As the first segment of a prosthetic middle finger, this piece links the palm to the fingertip piece, 50 mm from joint axis to joint axis. At the knuckle it enters a palm slot 8.4 mm wide that ends 15 mm from the axis, with bearing seats of 5.95 mm radius reaching 7.1 mm each side of centre; at the other joint it enters a fork, also 8.4 mm wide, with a saddle of 5.95 mm radius. Along each axis lies a rubber return spring, 8 x 4 mm and 18.5 mm long, whose middle 3.2 mm this piece must hold, and both joints move from 15 degrees back to 75 degrees curled. A 0.8 mm cord passes on the palm side with up to 100 N; neighbouring fingers are 21 mm apart, and 40 pieces are needed a year.

Both ends are tongues 7.6 mm wide, 0.4 mm clear of each slot wall. The rubber should only twist, so rigid journals of 5.8 mm radius take the cord's thrust. At the knuckle they are two 3 mm trunnions, and past the 0.4 mm gap 2.6 mm of each bears in its seat: 100 N / (2 × 2.6 × 11.6 mm) = 1.7 MPa. The link's window leaves only about 0.9 mm of wall at their corners.

The windows grip the rubber by 0.1 mm at each edge, with barbs behind its middle. They are turned to line up at the open stop, so at rest the rubber already pulls the finger open. Horns on the tongues make that stop.

The cord runs in a 2.8 mm groove over two lips of 3 mm radius, so no edge cuts it. The skin is about 19.4 mm wide just ahead of the knuckle, which fits the 21 mm spacing.

It is PETG, printed on its side: the layers run along the finger and the windows stand upright.

CAD program (build123d, mm):

```python
"""Middle base."""

import math
from functools import cache
from build123d import *

GAP = 0.4  # between printed pieces that move on each other
FIT = 0.2  # between printed pieces that are pushed together
CHANNEL_D = 2.4
LIP_R = 3  # wherever a cord turns out of a channel
KNUCKLE_R = 15
FINGER_RANGE = (-15, 75)
FINGERS = {
    "Index": (1.5, (43, 27, 26), (22, 51, 81), 1, 0), "Middle": (0.5, (50, 32, 30), (18, 52, 82), 1, 3.5),
    "Ring": (-0.5, (46, 29, 28), (8, 57, 78), 0.95, 3), "Little": (-1.5, (34, 22, 23), (16, 38, 62), 0.9, -1)}
FINGER_TONGUE = 7.6
FINGER_CHEEK_R = 11.5
FINGER_TONGUE_R = 9
HORN_BLUNT = 0.6
THUMB_BASE_L = 39
JOURNAL_R = 5.8
TRUNNION_L = 3
SADDLE_TO = 45
LINK_W, LINK_T = 8, 4
LINKS = {"Finger": (18.5, 3.2, 2, 3.5), "Little": (16.5, 3.2, 2, 2.5), "Thumb base": (30, 7, 6.5, 6), "Thumb end": (22, 6, 3, 6)}
END_LINKS = {"Index": "Finger", "Middle": "Finger", "Ring": "Little", "Little": "Little", "Thumb": "Thumb end"}
LINK_PRESS = 0.1
LINK_BARB = 0.4
LINK_LEAD = 0.3
PALM_LIP = (-KNUCKLE_R - LIP_R, -11)
LIPS = {"Index": (PALM_LIP, (16, -10.5), (-15, -8), (13, -4)), "Middle": (PALM_LIP, (16, -9), (-17, -8), (15, -5.5)),
        "Ring": (PALM_LIP, (16, -9), (-21, -8), (15, -5.5)), "Little": (PALM_LIP, (15, -8), (-13.5, -8), (14, -5.5)),
        "Thumb": ((-13, -15), (13, -13), (-16, -11.5), (13, -6))}
GROOVE_W = 2.8
GROOVE_HUB = 4.2
BACK = Rot(0, 0, 180)
FAR = 150  # cutters reach this far past the work


def middle_joint(name):
    """The finger's end piece on its base piece."""
    _, lengths, slopes, _, _ = FINGERS[name]
    return Pos(lengths[0], 0, 0) * Rot(0, slopes[1] - slopes[0], 0)


def polar(r, angle):
    return r * math.cos(math.radians(angle)), r * math.sin(math.radians(angle))


def spot(place, *point):
    return (place * Pos(*point)).position


def section(x, z, tilt, y0, y1, below, above, n):
    """A rounded outline in two halves, which meet at its lowest and highest points."""
    place, half, edges = Pos(x, (y0 + y1) / 2, z) * Rot(0, tilt, 0), (y1 - y0) / 2, []
    for way in (1, -1):
        points = []
        for k in range(13):
            up, side = polar(way, 180 + 15 * k)
            r = (abs(side) ** n + abs(up) ** n) ** (-1 / n)
            points.append(spot(place, 0, r * side * half, r * up * (above if up > 0 else below)))
        pace = 3 + way
        tangents = [Vector(0, turn * way * half * math.radians(15) / pace, 0) for turn in (-1, 1)]
        edges.append(Edge.make_spline(points, tangents, parameters=[pace * k for k in range(13)], scale=False))
    return Wire(edges)


def skin(rows, count=44):
    """A smooth solid through the rows, lofted at even steps on curves that never overshoot them."""
    steps = [math.hypot(b[0] - a[0], b[1] - a[1], b[4] - a[4]) for a, b in zip(rows, rows[1:])]
    rates = [[(v - u) / h for u, v in zip(a, b)] for a, b, h in zip(rows, rows[1:], steps)]
    slopes = [rates[0], *([2 * p * q / (p + q) if p * q > 0 else 0 for p, q in zip(a, b)] for a, b in zip(rates, rates[1:])), rates[-1]]
    sections = []
    for i in range(count):
        s, k = i * sum(steps) / (count - 1), 0
        while k < len(steps) - 1 and s > steps[k]:
            s, k = s - steps[k], k + 1
        t, h = s / steps[k], steps[k]
        sections.append(section(*((1 + 2 * t) * (1 - t) ** 2 * a + t * (1 - t) ** 2 * h * p + t * t * (3 - 2 * t) * b + t * t * (t - 1) * h * q
                                  for a, b, p, q in zip(rows[k], rows[k + 1], slopes[k], slopes[k + 1]))))
    return Solid.make_loft(sections)


def domed(rows, depth):
    """The rows, closed by a fingertip of that depth."""
    x, z, tilt, y0, y1, below, above, n = rows[-1]
    tip = []
    for angle in (25, 45, 62, 80):
        f, rise = polar(1, angle)
        dx, dz = polar(depth * rise, -tilt)
        tip.append((x + dx, z + dz, tilt, y0 * f, y1 * f, below * f, above * f, 2))
    return rows + tip


@cache
def finger_skin(name):
    """The whole finger, from its knuckle, with x along the first phalanx."""
    _, (first, second, third), slopes, girth, crown = FINGERS[name]
    bend, curl = slopes[1] - slopes[0], slopes[2] - slopes[0]
    middle = middle_joint(name)
    last = middle * Pos(second, 0, 0) * Rot(0, curl - bend, 0)
    level = Rot(0, -slopes[0], 0)
    stations = [  # on which phalanx, how far along it, tilt, half width, palm side, back
        (level, -18, -slopes[0], 9.5, 11, 18 + crown), (level, -5, -slopes[0], 9.8, 12, 21 + crown),
        (Pos(), 5, -slopes[0] / 2, 9.8, 12.5, 17 + crown),
        (Pos(), 0.45 * first, 0, 9.6, 11.5, 12.5 + crown / 2), (Pos(), first - 9, 0, 9.3, 10.4, 9.8), (middle, 0, bend / 2, 9.3, 10.2, 9.2),
        (middle, 9, bend, 9, 9.3, 8.4), (middle, second - 7, bend, 8.5, 8.2, 7.8), (last, 0, (bend + curl) / 2, 8.4, 8, 8),
        (last, 8, curl, 8.3, 8, 7.6), (last, third - 8, curl - 6, 7.6, 7.4, 6.8)]
    rows = [(spot(on, s, 0, 0).X, spot(on, s, 0, 0).Z, tilt, -half * girth, half * girth, palm * girth, back * girth, 2.2)
            for on, s, tilt, half, palm, back in stations]
    return skin(domed(rows, 8))


def across(sketch, y0, y1):
    """A side outline as a prism from y0 to y1."""
    return Solid.extrude(Plane.XZ.offset(-y0) * sketch.face(), (0, y1 - y0, 0))


def web_places(kind):
    """The length of a link's two webs, and where they lie."""
    length, middle, end, _ = LINKS[kind]
    web = (length - middle) / 2 - end
    return web, [(0, side * (middle + web) / 2, 0) for side in (1, -1)]


def web_room(kind):
    """Round, so that a link's two webs can twist."""
    web, places = web_places(kind)
    with BuildPart() as room:
        with Locations(*places):
            Cylinder(math.hypot(LINKS[kind][3], LINK_T) / 2 + 0.15, web, rotation=(90, 0, 0))
    return room.part.solids()


def link_seat(kind, tongue, reach):
    """The window that grips a link's anchors by their edges. Every mouth is a funnel, so that some 20 N push the link in;
    two ramped barbs then close behind its middle anchor and centre it."""
    length, middle, end, _ = LINKS[kind]
    grip, barb = (LINK_W - 2 * LINK_PRESS, LINK_T), (LINK_W - 2 * LINK_BARB, LINK_T)
    mouth = (LINK_W + 2 * LINK_LEAD, LINK_T + 2 * LINK_LEAD)
    half = [(middle / 2, grip), (middle / 2 + 0.7, barb), (tongue / 2 + GAP / 2, mouth), (length / 2 - end, grip),
            (length / 2 - 0.6, grip), (length / 2 + 0.2, mouth), (reach, mouth)]
    with BuildPart() as seat:
        for y, size in [*((-y, size) for y, size in half[::-1]), *half]:
            with BuildSketch(Plane.XZ.offset(y)):
                Rectangle(*size)
        loft(ruled=True)
        add(web_room(kind))
    return seat.part


def fork_room(tongue, reach, cheek, back, palm, stretch, saddle=True):
    """What the fork takes from the piece with the tongue. The shoulders end at x = back and at the angle palm;
    the tongue has a round hub, and a horn that meets the saddle's top or the end of the slot when the joint is stretched."""
    with BuildSketch() as beside:
        Polygon((0, 0), polar(FAR, palm), polar(FAR, -60), (FAR, 0), (FAR, FAR), (back, FAR), (back, 0), align=None)
        Circle(cheek + GAP)
    with BuildSketch() as ahead:
        add(beside.sketch)
        Circle(JOURNAL_R if saddle else reach, mode=Mode.SUBTRACT)
        Rectangle(FAR, 2 * FAR, align=(Align.MAX, Align.CENTER), mode=Mode.SUBTRACT)
        horn = reach + GAP - 0.02
        foot = (reach + GAP) * math.tan(math.radians(SADDLE_TO)) if saddle else reach / 4
        Polygon((-FAR, 0), (0, 0), (horn, foot), (horn, FAR), (-FAR, FAR), align=None, rotation=stretch, mode=Mode.SUBTRACT)
    with BuildPart() as room:
        add(across(beside.sketch, tongue / 2, 40))
        add(across(beside.sketch, -40, -tongue / 2))
        add(across(ahead.sketch, -tongue / 2, tongue / 2))
    return room.part


def curl_room(width, depth, hub, tongue=0):
    """Room for the palm side of the next piece when it is curled along +x; the hub stays, and the tongue's neck in its slot."""
    with BuildPart() as room:
        with BuildSketch(Plane.YZ):
            RectangleRounded(width, 2 * depth, 0.42 * min(width, 2 * depth))
        extrude(amount=40)
        Cylinder(hub, FAR, rotation=(90, 0, 0), mode=Mode.SUBTRACT)
        if tongue:
            Box(2 * hub + GAP / 2, tongue, FAR, mode=Mode.SUBTRACT)
        else:
            fillet(room.edges(Select.NEW), GAP + FIT)
            split(bisect_by=Plane.XY, keep=Keep.BOTTOM)
    return room.part


def cord_way(lips, roof, width=GROOVE_W):
    """A channel under the roof. Its floor ends in round lips, and beyond them it is open to the palm side, so that the cord can cut the corner."""
    with BuildSketch() as side:
        Polygon((roof[0][0], -25), (roof[-1][0], -25), *roof[::-1], align=None)
        with BuildSketch(mode=Mode.SUBTRACT):
            Polygon((lips[0][0], -30), (lips[-1][0], -30), *lips[::-1], align=None)
            offset(amount=LIP_R)
    return across(side.sketch, -width / 2, width / 2)


def over(lip, height=CHANNEL_D):
    return lip[0], lip[1] + LIP_R + height


def base_length(name):
    return THUMB_BASE_L if name == "Thumb" else FINGERS[name][1][0]


def base_lips(name):
    _, first, (x, z), _ = LIPS[name]
    return [first, (base_length(name) + x, z)]


def base_cord_way(name):
    lips, length = base_lips(name), base_length(name)
    return cord_way(lips, [(-20, -GROOVE_HUB), (4, -GROOVE_HUB), *map(over, lips), (length + 3, -GROOVE_HUB), (length + 20, -GROOVE_HUB)])


name = "Middle"

_, _, slopes, girth, _ = FINGERS[name]
stretch, curl = FINGER_RANGE
bend, middle, palm = slopes[1] - slopes[0], middle_joint(name), Rot(0, -slopes[0], 0) * BACK
with BuildPart() as base:
    add(finger_skin(name))
    add(palm * fork_room(FINGER_TONGUE, KNUCKLE_R - GAP, KNUCKLE_R, -KNUCKLE_R - 0.2, 270, -stretch, saddle=False), mode=Mode.SUBTRACT)
    Cylinder(JOURNAL_R, FINGER_TONGUE + 2 * TRUNNION_L, rotation=(90, 0, 0))  # the knuckle's trunnions
    add(middle * fork_room(FINGER_TONGUE, FINGER_TONGUE_R * girth, FINGER_CHEEK_R * girth, -5, 270 + bend / 2, -stretch), mode=Mode.SUBTRACT)
    add(middle * Rot(0, curl, 0) * curl_room(24, 9.8 * girth + GAP, FINGER_TONGUE_R * girth, FINGER_TONGUE), mode=Mode.SUBTRACT)
    for joint, kind, width in ((palm, "Finger", FINGER_TONGUE + 2 * TRUNNION_L), (middle, END_LINKS[name], FINGER_TONGUE)):
        add(joint * Rot(0, stretch, 0) * link_seat(kind, width, 12), mode=Mode.SUBTRACT)
    add(base_cord_way(name), mode=Mode.SUBTRACT)
    split(bisect_by=Plane.YZ.offset(base.part.bounding_box().max.X - HORN_BLUNT), keep=Keep.BOTTOM)

result = base.part
```
